- Hinges a tripod leg to the crown of a camera crane. All sizes run from the hinge axis.
- Crown: a slot 20.2 mm wide with its ceiling 38 mm above the axis, and an M8 bolt across it. The lugs beside the slot end 18 mm below the axis and 18 mm outside it.
- The leg swings from vertical to 32 degrees outward.
- Leg: aluminium tube, 40 mm outside with a 2 mm wall, starting 34 mm down the leg.
- Loads: 1.0 kN along the leg, and 26 N sideways at the foot, 1.11 m down, when the crane's swing brake holds.
- It stays outdoors in rain. 180 a year.

The leg pushes up through this piece and also tries to twist it sideways in its slot. I turn it from 6061 bar, plug and shoulder together, then mill the tongue.

The plug is 35.9 mm across and 40 mm long, and is bonded into the 36 mm bore. The tube's end stands on a full 40 mm shoulder, so the leg's thrust doesn't depend on the glue.

The tongue is 20 mm thick and 28 mm wide. The sideways load makes 26 × 1.08 = 28 N m at its root, which is 15 MPa. Its tip is rounded about the hinge and stays 24 mm under the slot's ceiling. The shoulder begins 28 mm down: at 32 degrees the lug's corner comes to 24.8 mm along the leg, so about 3 mm stays clear. The bolt hole is 8.2 mm.

The part in FreeCAD (millimetres):

```python
"""Leg end."""

import FreeCAD as App
import Part
from FreeCAD import Vector

BOND = 0.1
TONGUE, TONGUE_R, LEG_SHOULDER, LEG_START = 20, 14, 28, 34
UPPER_D = 40
LEG_WALL = 2
Y = Vector(0, 1, 0)
Z = Vector(0, 0, 1)


def half_section(points):
    """The face of a turned piece, from (radius, z) corners."""
    corners = [Vector(r, 0, z) for r, z in points]
    return Part.Face(Part.makePolygon(corners + corners[:1]))


PLUG_R = UPPER_D / 2 - LEG_WALL - BOND / 2
LEG_END_SECTION = [(0, -LEG_SHOULDER), (UPPER_D / 2, -LEG_SHOULDER), (UPPER_D / 2, -LEG_START), (PLUG_R, -LEG_START), (PLUG_R, -LEG_START - 39), (PLUG_R - 1, -LEG_START - 40), (0, -LEG_START - 40)]

end = half_section(LEG_END_SECTION).revolve(Vector(0, 0, 0), Z, 360)

# The tongue, with a round top about the pin hole
y = -TONGUE / 2
bottom_left = Vector(-TONGUE_R, y, -LEG_SHOULDER)
bottom_right = Vector(TONGUE_R, y, -LEG_SHOULDER)
right = Vector(TONGUE_R, y, 0)
top = Vector(0, y, TONGUE_R)
left = Vector(-TONGUE_R, y, 0)
outline = Part.Wire([
    Part.LineSegment(bottom_left, bottom_right).toShape(),
    Part.LineSegment(bottom_right, right).toShape(),
    Part.Arc(right, top, left).toShape(),
    Part.LineSegment(left, bottom_left).toShape(),
])
tongue = Part.Face(outline).extrude(Y * TONGUE)
end = end.fuse(tongue).removeSplitter()

end = end.cut(Part.makeCylinder(8.2 / 2, TONGUE + 2, Vector(0, y - 1, 0), Y))

result = end
Part.show(result)
```
